Design the seat for a belt idler in the corner of a gantry bridge. Use the idler's upright axis as origin, with y outward, away from the carriage, and z = 0 on the beams' top faces.

Two steel tubes, 80 mm wide, meet at this corner. One runs along y with its inner face at x = 70. The other runs along x with its inner face at y = 95. Your part is welded to them. The idler hangs below on an M16 bolt, with the belt's middle at z = -40. Its nut sits on top with a 30 mm washer.

To tension the belt, the idler must shift 24 mm along y. A screw pushes the nut outward, and its 30 mm square block is welded on your part from y = -67 to -37. A bumper bracket begins at y = -115.

The belt pulls the idler inward with up to 2.4 kN. 40 a year.

A flat plate over the corner is enough: 9.5 mm S235, laser-cut, 220 x 240 mm with 8 mm corners.

It runs from x = -85 to 135 and from y = -90 to 150. That laps 65 mm onto one beam and 55 mm onto the other, and stays 15 and 25 mm short of their outer edges, which leaves ledges for the weld. Inward it reaches past the screw's block by 23 mm and clears the bumper bracket by 25 mm.

The slot is 41 x 17 mm along y. The M16 bolt slides in it by 41 - 17 = 24 mm, and the washer still covers its width.

The belt pulls 40 mm below the plate, so it bends it: 2400 N x 45 mm = 108 N m. Across the slot 203 mm of width remains, and the stress is about 35 MPa. S235 yields at 235 MPa, so the plate holds. The idler still leans a little. Even if only the 155 mm of plate beside the first beam bend, over the 95 mm to the second, the lean is 108,000 N mm x 95 mm / (210,000 MPa x 11,180 mm⁴) = 0.0044, or 0.25°. Over a belt 30 mm wide that is 0.13 mm, and the idler's flanges keep the belt on.

The model, in build123d:

```python
"""Idler plate."""

from build123d import *

UP = (0, 0, 1)
T10 = 9.53
BRIDGE_X, BRIDGE_L, BRIDGE_W = 3180, 720, 1990
CROSS_BELT_X = 3390
CROSS_BELT_Y = 820


def corners(x0, x1, y0, y1, r=0):
    return [(x0, y0, r), (x1, y0, r), (x1, y1, r), (x0, y1, r)]


def outline(points):
    """A face through (x, y, corner radius) points."""
    with BuildSketch() as sketch:
        with BuildLine():
            Polyline(*[p[:2] for p in points], close=True)
        make_face()
        for x, y, r in (p for p in points if len(p) > 2 and p[2]):
            fillet(sketch.vertices().sort_by_distance((x, y, 0))[0], r)
    return sketch.sketch


def plate(t, points, holes=(), slots=()):
    """Flat plate on z = 0; holes are (diameter, places), slots (length, width, angle, places)."""
    with BuildPart() as sheet:
        with BuildSketch():
            add(outline(points))
            for d, spots in holes:
                with Locations(*[p[:2] for p in spots]):
                    Circle(d / 2, mode=Mode.SUBTRACT)
            for length, width, angle, spots in slots:
                with Locations(*[p[:2] for p in spots]):
                    SlotOverall(length, width, rotation=angle, mode=Mode.SUBTRACT)
        extrude(amount=t, dir=UP)
    return sheet.part


holes = ()
slots = [(41, 17, 90, [(0, 0)])]

result = plate(T10, corners(-85, BRIDGE_X + BRIDGE_L / 2 - CROSS_BELT_X - 15, -90, BRIDGE_W / 2 - CROSS_BELT_Y - 25, 8), holes, slots)
```
